When a drone's spray tank is lifted out, it has to stand upright on the ground while it is filled. Design the foot for its corners; the same one should fit all four.

The tank's bottom is flat HDPE, 3 mm thick, 166 by 150 mm, with its corners cut off 13 mm at 45° and its edges rounded to 6 mm. A groove cuts into the middle of one 166 mm side, 72 mm wide at its mouth and 39 mm deep, and must stay free; that leaves 47 mm on either side of it. A drain cap in the middle, 34 mm across, hangs 22 mm below that bottom and must never touch the ground, even on gravel or stubble.

Full, the tank weighs 11.2 kg, and people put it down one corner first, so one foot may take the whole 110 N and a bump on top. It must not let liquid out of the tank. The feet ride along in flight, so keep them light. 6,000 a year.

The drain hangs 22 mm down, and gravel often has stones of 16 to 32 mm. A foot 32 mm high would leave only 10 mm, and one of those stones under the middle would strike the cap. So the foot is 60 mm high, which leaves 38 mm. That is 6 mm more than the largest stone, because the full tank's bottom sags by a millimetre or two and the feet settle a little. Stubble taller than 38 mm has to be trodden flat first.

It is welded to the tank, which avoids any hole in the bottom, and that calls for HDPE on both sides of the joint. Injection moulding suits 6,000 a year and a simple two-plate mould.

To stay light the foot is a cup, open toward the tank, with 3 mm walls and floor; it weighs about 23 g. Its rim is the weld face and matches the tank's 3 mm wall, so both sides melt alike. The rim has roughly 400 mm² of section, so 110 N straight down on one foot gives only about 0.3 MPa. Put down corner first, the foot takes the load at its outer edge, up to 18 mm off the rim's middle. That bends the rim with about 2,000 N·mm and brings the peak to about 0.9 MPa. If the tank is also dragged, half the load, 55 N, may pull sideways at the foot's end, 60 mm from the rim. That adds 3,300 N·mm and brings the rim's peak to about 1.8 MPa. HDPE yields at some 25 MPa, so there is plenty left for a bump.

The plan is a 38 mm square with one corner cut off 11 mm, which follows the tank's own cut corner. It is symmetrical about that diagonal, so one part turned by quarter turns fits everywhere. Each foot stands 5 mm in from the tank's two sides, which keeps it 5 mm clear of the groove; the outermost 1 mm of its rim lies over the tank's rounded edge, where the gap is under 0.1 mm and the melt fills it. The sides taper by 2° for the mould, and the outer edges are rounded to 3 mm.

The model, in CadQuery:

```python
"""Tank foot."""

import cadquery as cq

WALL = 3
FOOT_W = 38
FOOT_H = 60  # the drain cap hangs 22 down, which leaves 38 for gravel

FOOT_PLAN = [(0, 0), (FOOT_W, 0), (FOOT_W, FOOT_W - 11), (FOOT_W - 11, FOOT_W), (0, FOOT_W)]

cavity = (
    cq.Workplane("XY")
    .polyline(FOOT_PLAN)
    .close()
    .offset2D(-WALL, "intersection")
    .extrude(WALL - FOOT_H, taper=2)
)

foot = (
    cq.Workplane("XY")
    .polyline(FOOT_PLAN)
    .close()
    .extrude(-FOOT_H, taper=2)
    .edges("not >Z")
    .fillet(3)
    .cut(cavity)
)

result = foot
```
